At the right-hand end of its travel a trolley has to hit something solid. It runs on two flat steel rails, each 50 wide, and each rail needs one end stop on its top face.

Take the rail's top and the point of contact as datum. The trolley's rubber buffer is 50 in diameter with its axis 70 above the rail, on the rail's centre line. It meets the stop squarely. Behind the point of contact the rail runs on for another 255.

Laden, the trolley weighs 9.7 t and arrives at 0.1 m/s; allow 8 kN on each stop at the buffer's axis. Eight stops a year.

An upright plate in line with the rail takes the blow edge-on, in its stiffest direction. It is cut by laser from 25 mm S355, half the rail's width, which leaves 12.5 each side for a weld.

The front edge is vertical, so the buffer meets it squarely. At 110 high it reaches 15 above the top of the buffer.

The foot is 225 long and stays on the rail. The back slopes from 25 above the foot to a top edge 180 long. 8 kN at 70 height is 560 N m; on a foot of 25 × 225 that is under 3 MPa.

The part in CadQuery (millimetres):

```python
"""Long shift stop, drawn lying on its side: x runs back from the point of contact, y up from the rail's top, z through the plate's thickness."""

import cadquery as cq

SHIFT_STOP = (70, 110, 25)
LONG_STOP_L = 225


def gusset(w, h, land=10):
    return [(0, 0), (w, 0), (w, land), (land, h), (0, h)]


length, h, t = SHIFT_STOP

corners = [(0, 0), *[(x + LONG_STOP_L - length, z) for x, z in gusset(length, h, 25)[1:-1]], (0, h)]

result = cq.Workplane("XY").polyline(corners).close().extrude(t)
```
